Design the fork that forms one half of a universal joint on an electric leg; we use 900 a year, indoors. From its mounting face, the centre of the cross lies 26 mm up; the cross is 33 mm over its trunnions and runs in two 15 mm needle cups, 38 mm over their ends, which must never work loose, while the opposite fork swings across at right angles and the joint bends up to 50° any way. The mating part has a 50 mm round face with a tapered pilot (18.85 mm at its foot, 15.96 mm at its tip, 2.5 mm high) and four M4 threads on a 42 mm circle at 45° to the pin, for cap screws with 7 mm heads; the leg loads the fork with up to 1,970 N along its axis and 1,140 N along the pin.

The force along the pin bends the ears outward. I estimate 220 MPa at their roots and 310 MPa in the blends, still to be tested. Mild steel would yield there, so the yoke is turned from quenched and tempered 42CrMo4, which yields at 650 MPa. The fork is then milled and both ears are reamed in line.

The ears are 28 mm apart inside and 41 mm outside, so each is 6.5 mm thick. The 33 mm cross has to be tipped in, and a 1.5 mm lead-in at the tips helps it. At 21 mm wide, the ears leave 3 mm beside each cup and 0.85 mm to the screw heads.

The cups end 1.5 mm below the outer faces. Four lugs are staked over each: 1,140 N on 4 × 5 × 0.8 mm is 71 MPa in shear. The 4 mm flange has a tapered recess that leads it onto the pilot.

The part in CadQuery (millimetres):

```python
"""Flange yoke."""

import math
import cadquery as cq

LEAD_IN = 0.5  # chamfer on the flange's rim and at the mouths of the cup bores
PRESS = 0.02  # comes off a bore that grips a needle cup
CLEARANCE = {3: 3.4, 4: 4.5, 5: 5.5}
YOKE_FLANGE_D, YOKE_FLANGE_T, YOKE_D = 50, 4, 44
YOKE_H = 26  # back face to the middle of the cross
EAR_SPAN, EAR_GAP, EAR_W, EAR_ROOT_R, EAR_END_R = 41, 28, 21, 8, 10
YOKE_NECK_H = 6
YOKE_BELLY_H = 15
YOKE_BELLY_R = 20
EAR_TIP_R = 6
YOKE_ROOT_D = 37
YOKE_ROOT_R = 2.5
EAR_SIDE_R = 0.762
EAR_LEAD_IN = 1.5  # inside each ear's tip, where the cross swings in
YOKE_PILOT_D, YOKE_PILOT_H, YOKE_BOLT_CIRCLE = 16, 2.5, 42
PILOT_TAPER = 30  # a side: it leads the yoke in; the flanges seat on their faces
CUP_D, KIT_SPAN = 15, 38
STAKES, STAKE_W, STAKE_REACH, STAKE_T, STAKE_DENT = 4, 5, 1, 0.8, 1.3
PILOT_FOOT_D = round(YOKE_PILOT_D + 2 * YOKE_PILOT_H * math.tan(math.radians(PILOT_TAPER)), 2)


def circle_of(radius, count, first=0):
    turns = [math.radians(first + 360 * k / count) for k in range(count)]
    return [(radius * math.cos(t), radius * math.sin(t)) for t in turns]


YOKE_BOLTS = circle_of(YOKE_BOLT_CIRCLE / 2, 4, 45)


def contour(corners):
    """A turned outline with its chamfers cut. Corners are (diameter, z), (diameter, z, chamfer) or (diameter, z, "R", radius)."""
    points = []
    for k, (d, z, *size) in enumerate(corners):
        if len(size) != 1:
            points.append((d, z, *size))
            continue
        for other in (corners[k - 1], corners[(k + 1) % len(corners)]):
            run = math.hypot((other[0] - d) / 2, other[1] - z)
            points.append((d + (other[0] - d) * size[0] / run, z + (other[1] - z) * size[0] / run))
    return points


def half_section(corners):
    points = [(d / 2, z) for d, z, *_ in contour(corners)]
    section = cq.Sketch().polygon(points + points[:1])
    for d, z, _, radius in [corner for corner in corners if len(corner) == 4]:
        section = section.vertices(cq.selectors.NearestToPointSelector((d / 2, z, 0))).fillet(radius).reset()
    return section


EAR_TOP = YOKE_H + EAR_W / 2
TULIP = [(YOKE_D, YOKE_BELLY_H, "R", YOKE_BELLY_R), (YOKE_D, EAR_TOP, "R", EAR_TIP_R)]
FLANGE_YOKE_SECTION = [
    (PILOT_FOOT_D, 0, 0.3), (YOKE_FLANGE_D, 0, LEAD_IN), (YOKE_FLANGE_D, YOKE_FLANGE_T, LEAD_IN),
    (YOKE_ROOT_D, YOKE_FLANGE_T, "R", YOKE_ROOT_R), *TULIP, (YOKE_PILOT_D, EAR_TOP), (YOKE_PILOT_D, YOKE_PILOT_H),
]


def fork_waste():
    """What is cut from a round yoke blank to leave two flat ears, with their cup bores along x."""
    bore = CUP_D - PRESS
    ears = cq.Workplane("XY").box(2 * YOKE_D, EAR_W, 2 * EAR_TOP).edges("|X").fillet(EAR_END_R)
    sides = (
        cq.Workplane("XY")
        .box(2 * YOKE_D, 2 * YOKE_D, EAR_TOP, centered=(True, True, False))
        .translate((0, 0, YOKE_FLANGE_T))
        .cut(ears)
        .edges("|X and <Z")
        .filter(lambda e: abs(e.Center().y) < EAR_W)
        .fillet(EAR_SIDE_R)
    )
    bores = cq.Workplane("YZ", origin=(-YOKE_D, 0, YOKE_H)).circle(bore / 2).extrude(2 * YOKE_D)
    gap = (
        cq.Workplane("XY")
        .box(EAR_GAP, 2 * EAR_W, 2 * EAR_TOP, centered=(True, True, False))
        .edges("|Y")
        .fillet(EAR_ROOT_R)
        .translate((0, 0, YOKE_FLANGE_T))
    )
    lead_in = (
        cq.Workplane("XZ", origin=(0, EAR_W, 0))
        .polyline([
            (-EAR_GAP / 2, EAR_TOP - EAR_LEAD_IN),
            (EAR_GAP / 2, EAR_TOP - EAR_LEAD_IN),
            (EAR_GAP / 2 + EAR_LEAD_IN, EAR_TOP),
            (-EAR_GAP / 2 - EAR_LEAD_IN, EAR_TOP),
        ])
        .close()
        .extrude(2 * EAR_W)
    )
    flats = (
        cq.Workplane("XY", origin=(0, 0, YOKE_NECK_H))
        .pushPoints([(side * (EAR_SPAN + YOKE_D) / 2, 0) for side in (1, -1)])
        .box(YOKE_D, YOKE_D, EAR_TOP, centered=(True, True, False))
    )
    waste = sides.union(bores).union(gap).union(lead_in).union(flats)
    for side in (1, -1):
        mouth = cq.Solid.makeCone(
            bore / 2, bore / 2 + LEAD_IN, LEAD_IN,
            cq.Vector(side * (EAR_SPAN / 2 - LEAD_IN), 0, YOKE_H), cq.Vector(side, 0, 0),
        )
        waste = waste.union(cq.Workplane(obj=mouth))
    return waste


def stake_marks(bore, start, length):
    """Round both cups: the lugs that hold them in, or the punch's dents."""
    face = cq.Workplane("YZ", origin=(start, 0, YOKE_H))
    arms = face.polarArray(CUP_D / 2, 45, 360, STAKES).rect(CUP_D / 2, STAKE_W).extrude(length)
    ring = (
        cq.Workplane("YZ", origin=(start, 0, YOKE_H))
        .circle(CUP_D / 2 + STAKE_DENT)
        .circle(bore / 2)
        .extrude(length)
    )
    marks = ring.intersect(arms)
    return marks.union(marks.mirror("YZ"))


def stake_lugs():
    return stake_marks(CUP_D - 2 * STAKE_REACH, KIT_SPAN / 2, STAKE_T)


def stake_dents():
    return stake_marks(CUP_D - 2 * STAKE_REACH, KIT_SPAN / 2 + STAKE_T, YOKE_D)


staked = True

yoke = (
    cq.Workplane("XZ")
    .placeSketch(half_section(FLANGE_YOKE_SECTION))
    .revolve(360, (0, 0, 0), (0, 1, 0))
    .cut(fork_waste())
)
if staked:
    yoke = yoke.union(stake_lugs()).cut(stake_dents())
bolt_holes = (
    cq.Workplane("XY", origin=(0, 0, -1))
    .pushPoints(YOKE_BOLTS)
    .circle(CLEARANCE[4] / 2)
    .extrude(EAR_TOP + 2)
)

result = yoke.cut(bolt_holes)
```
